We need a mount for a 160 g action camera on top of a racing quadcopter.

Interfaces, from the frame's centre with y forward:
- flat roof plate below, about 37 mm wide, with a V notch in its nose that must stay open
- M3 column screws through the roof at x ±14.7, y 78.5 and 32
- the camera's two-finger foot, which fits a standard three-prong mount: 3 mm middle prong, 3.2 mm gaps, M5 cross bolt

The bolt's axis belongs near y 57, with at least 9 mm between it and the roof so the camera can tilt. The battery starts at y 12.

Expect 14 N at the bolt in hard manoeuvres, plus crashes and motor vibration. The pilot tightens the bolt with one key. 300 a year; the printer takes no rubbery filament.

Vibration and crashes both favour a soft mount, so this is one TPU moulding. A 2 mm base spreads over the four column screws and repeats the roof's nose outline, which keeps the notch open. A second V at the rear leaves two legs reaching back to the rear screws.

The three prongs are 19 mm wide overall, with the M5 hole 10.4 mm above the roof. A fore-and-aft load of 14 N at the bolt gives 146 N·mm, or about 3 N on a screw pair across the 46.5 mm between pairs. The camera's own height adds to that, so its nodding must be tested.

The left prong has a hexagonal pocket, 8 mm across flats and 2.4 mm deep, that holds the nut while one key turns the bolt. The prongs have 0.5° of draft and filleted roots. One mould slide forms both pocket and bolt hole.

CAD program (build123d, mm):

```python
"""Action camera base."""

import math
from build123d import *

COLUMN_X, TAIL_X = 14.7, 11
NOSE_Y, FRONT_Y, MIDDLE_Y, TAIL_Y = 78.5, 32, -29.3, -90.5
M3_CLEAR = 3.2
M5_CLEAR = 5.2
DRAFT = 0.5
TOP_W = 33
LUG_W = 36
TOP_NOSE = [(0, 65, 4), (13.5, 84.5, 3.5), (18.4, 80.5, 3), (LUG_W / 2, 73, 2), (TOP_W / 2, 71, 2), (TOP_W / 2, 55, 2), (LUG_W / 2, 53, 2)]  # right half of the nose, from the notch's root round to the side
BASE_T, BASE_EDGE_R = 2, 0.5
BASE_REAR = [(LUG_W / 2, 22, 3.4), (0, 45.5, 3)]
PRONG_Y, PRONG_Z, PRONG_D = 57, 10.4, 13.6
PRONG_T, PRONG_GAP, PRONGS_W = 3, 3.2, 19  # at the height of the bolt
PRONG_BLEND, PRONG_ROOT_R = 1.8, 0.8  # fore and aft, and at the sides
M5_NUT_AF, NUT_POCKET = 8, 2.4
COLUMNS = [(side * x, y) for x, y in ((COLUMN_X, NOSE_Y), (COLUMN_X, FRONT_Y), (COLUMN_X, MIDDLE_Y), (TAIL_X, TAIL_Y)) for side in (1, -1)]
LEAN = math.tan(math.radians(DRAFT))


def left_too(corners):
    """A right half and its mirror image."""
    return corners + [(-x, y, r) for x, y, r in reversed(corners) if x]


def outline(corners):
    """A sketch through corners (x, y, radius)."""
    area = sum(a[0] * b[1] - b[0] * a[1] for a, b in zip(corners, corners[1:] + corners[:1]))
    with BuildSketch(mode=Mode.PRIVATE) as sketch:
        Polygon(*[(x, y) for x, y, _ in (corners if area > 0 else corners[::-1])], align=None)
        for x, y, r in corners:
            if r:
                fillet(sketch.vertices().sort_by_distance((x, y, 0))[0], r)
    return sketch.sketch


r = PRONG_D / 2
spread, taper = (PRONG_Z - BASE_T) * LEAN, PRONG_D * LEAN
flank = lambda at, way, blend: [(at + way * spread, BASE_T, blend), (at - way * taper, PRONG_Z + PRONG_D, 0)][::way]
with BuildPart() as base:
    # the prongs from the side, then from behind
    with BuildSketch(Plane.YZ):
        with Locations((PRONG_Y, 0)):
            foot = r + spread + PRONG_BLEND
            add(outline(left_too([(foot, 0, 0), (foot, BASE_T, 0), (r + spread, BASE_T, PRONG_BLEND), (r, PRONG_Z, 0)])))
        with Locations((PRONG_Y, PRONG_Z)):
            Circle(r)
            Circle(M5_CLEAR / 2, mode=Mode.SUBTRACT)
    extrude(amount=PRONGS_W, both=True)
    sides = [*flank(PRONGS_W / 2, 1, PRONG_ROOT_R), *flank(PRONG_T / 2 + PRONG_GAP, -1, PRONG_ROOT_R), *flank(PRONG_T / 2, 1, PRONG_ROOT_R)]
    foot = PRONGS_W / 2 + 2 * PRONG_ROOT_R
    extrude(Plane.XZ.offset(-PRONG_Y) * outline(left_too([(foot, 0, 0), (foot, BASE_T, 0), *sides])), amount=PRONG_D, both=True, mode=Mode.INTERSECT)
    with BuildPart() as plate:
        extrude(outline(left_too(TOP_NOSE + BASE_REAR)), amount=BASE_T)
        fillet(plate.edges().group_by(Axis.Z)[-1], BASE_EDGE_R)
    with BuildSketch(Plane.YZ.offset(NUT_POCKET - PRONGS_W / 2)):  # for the M5 nut
        with Locations((PRONG_Y, PRONG_Z)):
            RegularPolygon(M5_NUT_AF / 2, 6, major_radius=False, rotation=30)
    extrude(amount=-2 * NUT_POCKET, mode=Mode.SUBTRACT)
    with Locations(*[(x, y, BASE_T) for x, y in COLUMNS[:4]]):
        Hole(M3_CLEAR / 2)

result = base.part
```
